This is the outer arm of a folding drone, between a hinge and a motor that pushes up with 46 N and twists with 1.3 N m. The hinge's socket is 20.2 mm square with 2.6 mm corners and 15 mm deep, and takes M2 cross screws from both flanks and the top 8 mm from the arm's inner end; from that same end the motor's axis is at 285.5 mm, its saddle is bolted with vertical M3 bolts 15 mm to either side of the axis, and a cover is screwed on from above at the axis. Three 3.2 mm motor wires and a thin lamp pair run inside, and the motor's wires leave downward 29 mm before the axis. Inserts will be made to suit at both ends, and 300 arms are needed a year.

A constant section with a few holes is all the job needs, so the arm is 20 × 20 × 1 mm 6061 square tube with 2.5 mm outside corners, bought in lengths, sawn to 308 mm, drilled in a jig and anodised. The order must name the corners: common square tube has sharp ones, which would foul the socket's 2.6 mm corners by 0.9 mm. The outside leaves 0.1 mm a side for glue in the hinge's socket.

The worst bending is at the socket's mouth: 46 N × 270.5 mm = 12.4 N m, which gives about 29 MPa. Stiffness matters more. The motor rises by about 1 mm at full thrust, and a thicker wall would add weight along the whole arm.

The cross-screw holes are 2.2 mm. Both bolt holes are 3.4 mm and go through top and bottom, while the cover's hole pierces only the top. The wires leave through a 14 mm hole in the bottom wall, wide enough for three side by side in a grommet. It lies only 29 mm from the thrust line, where the moment is down to 1.3 N m.

CAD program (FreeCAD, mm):

```python
"""Arm tube."""

import FreeCAD as App
import Part
from FreeCAD import Vector

HINGE_R = 160
MOTOR_R = 452.5
CLEAR = {2: 2.4, 2.2: 2.6, 2.5: 2.9, 2.9: 3.3, 3: 3.4}
TUBE = 20
TUBE_WALL = 1
TUBE_CORNER = 2.5
SLEEVE = 22
SLEEVE_L = 22
SLEEVE_SOCKET = 15
HINGE_SCREW_X = 15
HINGE_HOLE = 2.2
PUCK_R = 252
PUCK_HOLE = 6
TUBE_END = 22.5
TIP_BOLT_X = 15
LEAD_HOLE = 14
LEAD_HOLE_X = -29
Y, Z = Vector(0, 1, 0), Vector(0, 0, 1)
SIDES = (1, -1)
TUBE_GAP = SLEEVE_L - SLEEVE_SOCKET
ARM_L = MOTOR_R + TUBE_END - HINGE_R - TUBE_GAP


def holes(places, along, diameter, depth):
    """Round cutters that start at these places."""
    return [Part.makeCylinder(diameter / 2, depth, Vector(*p), along) for p in places]


def rounded_bar(size, corner, length):
    """A square bar along X with rounded long edges."""
    bar = Part.makeBox(length, size, size, Vector(0, -size / 2, -size / 2))
    long_edges = [e for e in bar.Edges if abs(e.Length - length) < 1e-6]
    return bar.makeFillet(corner, long_edges)


def square_tube(length):
    outer = rounded_bar(TUBE, TUBE_CORNER, length)
    inner = rounded_bar(TUBE - 2 * TUBE_WALL, TUBE_CORNER - TUBE_WALL, length)
    return outer.cut(inner)


def hinge_screw_holes(x, diameter):
    """Through both flanks and the top."""
    return (holes([(x, -SLEEVE / 2, 0)], Y, diameter, SLEEVE)
            + holes([(x, 0, SLEEVE / 2)], -Z, diameter, SLEEVE / 2))


puck = False

start = HINGE_R + TUBE_GAP
arm = square_tube(ARM_L)
cutters = hinge_screw_holes(HINGE_SCREW_X - TUBE_GAP, HINGE_HOLE)
cutters += holes([(MOTOR_R - start + s * TIP_BOLT_X, 0, TUBE / 2) for s in SIDES], -Z, CLEAR[3], TUBE)
cutters += holes([(MOTOR_R - start, 0, TUBE / 2)], -Z, CLEAR[3], TUBE / 2)
cutters += holes([(MOTOR_R - start + LEAD_HOLE_X, 0, -TUBE / 2)], Z, LEAD_HOLE, TUBE / 2)
if puck:
    cutters += holes([(PUCK_R - start, 0, TUBE / 2)], -Z, PUCK_HOLE, TUBE / 2)
for cutter in cutters:
    arm = arm.cut(cutter)

result = arm.removeSplitter()
Part.show(result)
```
